- Covers the upright joint between two modules on a building's long wall, and ties their posts together.
- Datum: the joint line on the wall's outer face, at ground level.
- To each side of the line stands a post 100 mm wide, and beyond it a wall panel bedded in sealant. All are flush on the outside.
- The posts have M10 threads 50 mm to each side of the line, at heights of 2,490 and 3,430 mm.
- The modules' floor frames begin at 1,200 mm, on the foundation grid. The posts stand on them from 1,360 mm upward, and have 5 mm walls. A fascia closes the wall from 4,100 mm upward.
- Rain and snow, -40 to +40 °C; the building is to reach IP44.
- At four of the ten joints, line brackets are bolted on over it.
- It is fitted on site, after the modules have been set side by side.
- 400 a year.

Each joint has three gaps to cover: one between the posts, and one between each post and its panel. A flat strip 290 mm wide covers them all, since it reaches 145 mm from the line and laps each panel by 45 mm. It is 2,900 mm long, from the grid to the fascia, so the joint between the floor frames is covered too.

It is laser-cut from 1.5 mm galvanised steel and powder coated. Bolts and screws hold it, so no weld burns the zinc or the coating on site. At about 10 kg, one fitter can lift it.

Four 16 mm holes match the posts' threads. The usual 11 mm hole would give an M10 bolt 0.5 mm of play to every side, so the distance between the two posts' threads could be only 1 mm out. That is too little for welded modules set by crane, which can stand several millimetres off. A 16 mm hole gives 3 mm of play, so the threads may be up to 6 mm out. Washers 30 mm wide under the bolt heads still cover the holes then.

A strip without folds can lie flat on posts and panels, but the bolts hold it at two heights only. Alone, they would leave its lower 1,290 mm and upper 670 mm free. A wind suction of 500 Pa would bend the lower end with 0.0005 x 1,290² / 2 = 416 N mm on each millimetre of width. In 1.5 mm sheet that is 1,110 MPa, over twice what the steel bears, so the wind would fold it off the wall. So the strip also gets self-drilling screws 5.5 mm with sealing washers, driven into the posts 50 mm to each side of the line, at heights of 1,400, 1,760, 2,120, 2,960, 3,740 and 4,050 mm. The longest stretch between fixings is then 470 mm, and the same wind bends it with 0.0005 x 470² / 8 = 14 N mm, which is less than 40 MPa. The 200 mm below the lowest screws get 10 N mm.

Twelve 6 mm holes show the fitter where the screws go. They also keep a screw's thread from catching in the strip while its point still drills the post. The points must be made for 5 mm steel. How well the strip keeps out driving rain has to be tested.

CAD program (CadQuery, mm):

```python
"""Joint strip."""

import cadquery as cq

SIDES = (-1, 1)
BOLT_HOLE = 16  # for M10 under 30 mm washers, as the modules can stand several millimetres off
GRID_TOP = 1200
POST = 100
STRIP_W = 290
STRIP_T = 1.5
STRIP_BOLT_Z = (2490, 3430)
SCREW_HOLE = 6  # for self-drilling screws 5.5 with sealing washers
STRIP_SCREW_Z = (1400, 1760, 2120, 2960, 3740, 4050)
FASCIA_Z = 4100

strip = (
    cq.Workplane("XZ")
    .moveTo(0, (GRID_TOP + FASCIA_Z) / 2)
    .rect(STRIP_W, FASCIA_Z - GRID_TOP)
    .pushPoints([(s * POST / 2, z) for s in SIDES for z in STRIP_BOLT_Z])
    .circle(BOLT_HOLE / 2)
    .pushPoints([(s * POST / 2, z) for s in SIDES for z in STRIP_SCREW_Z])
    .circle(SCREW_HOLE / 2)
    .extrude(STRIP_T)
)

result = strip
```
